At the front of a tracked orchard robot we want a short stub where the customer can bolt a towing eye or a fitting of his own, without drilling. It stands on the front face of a 6 mm plate, which has a single hole for a countersunk M8 screw, put in from behind. Measured forward from that face, the robot's frame ends at 39 mm and its tracks at 129 mm. The stub must come out past the frame, so that hands and nuts get at it, but stay behind the tracks' front. The frame's underside is 60 mm above the stub's axis. Below lies the hull's sloping nose: its top is 26 mm under the axis at the plate's face, and 45 mm under it at the nose's front edge, 74 mm forward. It sees a pull of 400 N in any direction, mud and wet grass. Two a year.

A piece of anodised 40 × 40 T-slot bar does this with one saw cut. It has an 8 mm slot on all four sides, open at the free end, so an eye or bracket goes on with a slot nut.

At 68 mm long it stands 29 mm out past the frame and stays 61 mm behind the tracks' front. Its top is 20 mm from its axis, which leaves 40 mm under the frame. Below it the hull's nose leaves only 16 mm where the frame ends and 23 mm at the tip, so the lower slot is for flat fittings; an eye goes on a side or on top.

The core is tapped M8, 20 mm deep. A 20 mm screw through the 6 mm plate gets 14 mm of thread. With about 10 kN of clamping, the 40 mm square foot resists 10,000 × 0.02 = 200 N m before it tips over its edge. A sideways pull of 400 N at the tip makes 27. Only friction keeps the stub from turning on its one screw. The screw draws on the core, 15 mm square, so the foot presses mostly there, at a mean radius of about 7 mm: at 0.15 it holds 10,000 × 0.15 × 0.007 = 10.5 N m. A pull of 400 N across an eye 20 mm out from a side makes 400 × 0.04 = 16, which turns the stub, as does any more than 26 mm from the axis.

So the stub is pinned to its plate: a 3 mm dowel, 12 mm long, in a solid corner of the foot, 16.5 mm from the axis both ways. Its hole is drilled from behind, through the plate and 6 mm into the stub, once the two are screwed together. The plate's designer is asked for the plate's share of it: 3 mm, right through, at the same place. At 23 mm from the axis the dowel takes 16 / 0.023 = 700 N with no help from friction, or 39 MPa on its 3 × 6 mm in the aluminium.

The saw leaves the free end's edges sharp, and people reach for it, so these edges, the slots' and the core's too, are broken by 0.5 mm.

The part in CadQuery (millimetres):

```python
"""Hitch."""

import cadquery as cq

HITCH_L = 68
RISER = (40, 80)
HITCH_DOWEL = (3, 6, 16.5)  # diameter, depth in the stub, and distance from the axis both ways
HITCH_BREAK = 0.5  # of the free end's edges, which people reach for


def slot_section(width):
    """Outline of a square T-slot bar: 40 x 40 with 8 mm slots."""
    slot = [(4.1, 0), (4.1, 3), (13.5, 3), (13.5, 5), (6, 12.5)]
    side = [(1 - width / 2, 0)]
    side += [(-u, v) for u, v in slot] + [(u, v) for u, v in slot[::-1]]
    side += [(width / 2 - 1, 0)]
    side = [(u, v - width / 2) for u, v in side]
    points = []
    for _ in range(4):
        points += side
        side = [(-y, x) for x, y in side]
    return points


length = HITCH_L
width = RISER[0]
core_d = 6.8

result = (
    cq.Workplane("XY")
    .polyline(slot_section(width))
    .close()
    .moveTo(0, 0)
    .circle(core_d / 2)
    .extrude(length)
    .faces(">Z")
    .edges()
    .chamfer(HITCH_BREAK)
)

# M8 thread for the stub's screw, in the bar's core
result = result.cut(cq.Workplane("XY").circle(8 / 2).extrude(20))

# The dowel keeps the stub from turning on its screw; its hole is drilled together with the plate's.
d, depth, off = HITCH_DOWEL
r = d / 2
dowel_hole = (
    cq.Workplane("XZ", origin=(off, off, 0))
    .polyline([(0, 0), (r, 0), (r, depth), (0, depth + 0.6 * r)])
    .close()
    .revolve(360, (0, 0), (0, 1))
)
result = result.cut(dowel_hole)
```
